Chassis for one foot of a rolling, stepping toy; 4,000 a year. Heights are above the table, lengths from the foot's middle.

Four steel pins, 2 mm thick and 12 long, cross it at a height of 3 mm. Those at 10 mm ahead and behind carry rollers 6 mm across and 9.3 long. Those at 4.5 mm ahead and behind carry link eyes 3.8 mm across and 9.4 long. The pins must stay put.

A flat steel flap, 0.91 mm thick, rocks on two ears, 1.2 mm wide and 11.6 over their ends. The ears' front edge lies 0.5 mm ahead of the middle, 5.9 mm up. Between them the flap is 7.8 mm wide, and it pushes backward with up to 35 N. That thrust comes from teeth on the front roller, 2.4 mm from its pin's middle, which the flap keeps from turning back.

A wooden block covers everything but a window of 5.4 x 18, centred 3.4 mm from the pins' middle toward the other foot, through which the links rise. Its underside is at 1.7 mm and measures 17.3 x 33; its recess is 12.2 x 27 and 5.5 deep. It must stay on for good. Under a leaning hand the foot carries 50 N.

Pins, flap and block all locate on this piece, so I mould it as one ABS frame. Two cheeks, 12 mm over their outsides and 1.2 thick, leave 9.6 mm between them for rollers and eyes. They rise to 7.1 mm, just under the recess's roof.

The pins are pressed into seats reamed to 1.97 mm, through both cheeks in one pass so that the rollers stand parallel. Under the hand each pin carries 25 N, or 25 / (2 x 1.2 x 2) = 5.2 MPa on the plastic. The front roller's pin also takes the flap's 35 N and the roller's grip on the table, 35 x 2.4 / 3 = 28 N, both the same way. With the 25 N square to them that makes 68 N, or 68 / (2 x 1.2 x 2) = 14 MPa, well under the 40 MPa or so at which ABS yields.

A rim of 15 x 30 mm, 1 mm thick, gives the wooden block a glue face away from the moving parts. Its underside is 0.7 mm above the table. A 1.2 mm bridge ties the cheeks together in the free space between the two eyes.

The flap's ears lie in notches 1.5 mm wide with their floor at 5.9 mm. The cheeks are thickened there to 2 mm, over a length of 4, since the notches take the flap's thrust. The cheeks have half a degree of draft.

CAD program (CadQuery, mm):

```python
"""Sole. Stands upright over the origin: a rim, two cheeks for the pins and the flap's ears, and a bridge between them."""

import cadquery as cq

HIP_Y = 4.5
GLUE = 0.1
GROUND_GAP = 1.7
DRAFT = 0.5
SEAT_REAM = 1.97
SOLE_W = 12
SOLE_L = 24.6
SOLE_T = 1.2
SOLE_LOW = 0.7
BRIDGE_TOP = 5.4
RIM_W, RIM_L, RIM_R = 15, 30, 2.5  # the dark rim that the wooden block sits on
OPENING_L, OPENING_R, ROOT_R = 26.6, 0.8, 0.4
RECESS_H = 5.5
SOLE_TOP = GROUND_GAP + RECESS_H - GLUE  # the cheeks rise to the roof of the recess, which shuts the flap in
SOLE_ROOM = SOLE_W - 2 * SOLE_T
ROLLER_Y = 10
TYRE_D = 6
AXLE_Z = TYRE_D / 2
NOTCH_W, NOTCH_FLOOR, PAD_T, PAD_L = 1.5, 5.9, 2, 4  # each cheek is thickened by a pad round its notch
SOLE_PINS = [(y, AXLE_Z) for y in (-ROLLER_Y, -HIP_Y, HIP_Y, ROLLER_Y)]
drilled = True

pads = [(s * (SOLE_W - PAD_T) / 2, 0) for s in (-1, 1)]
cheeks = (
    cq.Sketch()
    .rect(SOLE_W, SOLE_L)
    .rect(SOLE_ROOM, SOLE_L, mode="s")
    .push(pads)
    .rect(PAD_T, PAD_L)
    .reset()
    .clean()
)
ground = cq.Workplane("XY", origin=(0, 0, GROUND_GAP))
sole = ground.placeSketch(cheeks).extrude(SOLE_TOP - GROUND_GAP, taper=DRAFT)
bridge = ground.rect(SOLE_W - SOLE_T, SOLE_T).extrude(BRIDGE_TOP - GROUND_GAP, taper=DRAFT)
sole = sole.union(bridge)

low = cq.Workplane("XY", origin=(0, 0, SOLE_LOW))
rim_h = GROUND_GAP - SOLE_LOW
opening = low.rect(SOLE_ROOM, OPENING_L).extrude(rim_h).edges("|Z").fillet(OPENING_R)
rim = (
    low.rect(RIM_W, RIM_L)
    .extrude(rim_h)
    .edges("|Z")
    .fillet(RIM_R)
    .cut(opening)
    .union(low.rect(SOLE_W - SOLE_T, SOLE_T).extrude(rim_h))
    .union(low.pushPoints(pads).rect(PAD_T, PAD_L).extrude(rim_h))
)
sole = sole.union(rim)

sole = (
    sole.edges("|Y")
    .filter(
        lambda e: abs(e.Center().z - GROUND_GAP) < GLUE
        and abs(abs(e.Center().x) - SOLE_W / 2) < GLUE
    )
    .fillet(ROOT_R)
)

notch = (
    cq.Workplane("XY", origin=(0, 0, NOTCH_FLOOR))
    .rect(SOLE_W, NOTCH_W)
    .extrude(SOLE_TOP - NOTCH_FLOOR, taper=-DRAFT)
)
sole = sole.cut(notch)

if drilled:
    pins = cq.Workplane("YZ").pushPoints(SOLE_PINS).circle(SEAT_REAM / 2).extrude(SOLE_W, both=True)
    sole = sole.cut(pins)

result = sole
```
